An infrared receiver sits deep inside a toy robot's head and looks straight up. This part covers the opening above it, looks dark from outside and brings the handset's light down to it.

Z is from the flat ceiling inside the helmet, on the head's axis. The opening is 10.2 mm square. The crown is domed: its outer face would peak at 3.2 on the axis, and lies at 2.6 at the middle of the opening's sides and at 2.0 at its corners. The ceiling is flat out to 8.2 mm from the axis. The receiver's lens is a 2 mm radius dome on the axis with its top at −7.2. The circuit board's upper edge is at −5.5, and its near face is 4 mm ahead of the axis.

The part goes in from inside. A child may pull it or press on it with 20 N and must not get it out. Dry indoor use; 30,000 a year.

Light from a handset at the side would mostly miss a lens 10 mm below the crown. So a light pipe is moulded on under the window and leads down the axis. It is 3.4 mm across at its tip and ends 0.8 mm above the lens, so it can't press on the receiver. It also stays clear of the board.

Polycarbonate is clear and tough. The dark tint has to be a grade that passes infrared.

The window is 10 mm square. Its flat top lies at 3.3, so it stands 0.7 mm proud of the domed crown at the middle of its sides and 1.3 mm at its corners. Round the pipe it is hollowed to walls of about 1.3 mm. The pipe itself is 3.7 mm across at its root, nearly three times the thickness of the face it stands on, so a shallow sink will show in the middle of the visible face. That costs looks, not reception.

A flange 12.2 mm square and 1.1 mm thick lies against the ceiling. Its rounded corners stay within the flat area. It can't be pulled outward. Pressed inward with 20 N, the glue on about 42 mm² sees 0.5 MPa.

CAD program (CadQuery, mm):

```python
"""Crown window."""

from math import radians, tan
import cadquery as cq

RIB = 1.1
DRAFT = 1
HEAD_TOP = 113.2
WINDOW = 10
CEILING = 110
NECK_TOP = 76.5
RECEIVER_AT = 22.6
PIPE_D = 3.4


def crown_block(grow, z0, z1):
    side = WINDOW + 2 * grow
    return (
        cq.Workplane("XY", origin=(0, 0, z0))
        .box(side, side, z1 - z0, centered=(True, True, False))
        .edges("|Z")
        .fillet(0.6 + grow)
    )


def pin(d, root, tip, taper):
    """Round post, d across at the tip."""
    root_r = d / 2 + abs(tip - root) * tan(radians(taper))
    return (
        cq.Workplane("XZ")
        .polyline([(0, root), (root_r, root), (d / 2, tip), (0, tip)])
        .close()
        .revolve(360, (0, 0), (0, 1))
    )


def make_crown_window():
    """A light pipe leads down from its middle to the receiver's lens. The helmet's ceiling, the brief's Z = 0, lies at Z = CEILING here"""
    flange = crown_block(1.1, CEILING - RIB, CEILING)
    window = crown_block(0, CEILING, HEAD_TOP + 0.1).faces(">Z").edges().fillet(0.4)
    pocket = (
        cq.Workplane("XY", origin=(0, 0, CEILING - RIB))
        .placeSketch(cq.Sketch().rect(7.4, 7.4).vertices().fillet(0.5))
        .extrude(HEAD_TOP - 1.2 - (CEILING - RIB), taper=DRAFT)
    )
    pipe = pin(PIPE_D, HEAD_TOP - 1.2, NECK_TOP + RECEIVER_AT + 4.5, DRAFT)
    return flange.union(window).cut(pocket).union(pipe)


result = make_crown_window()
```
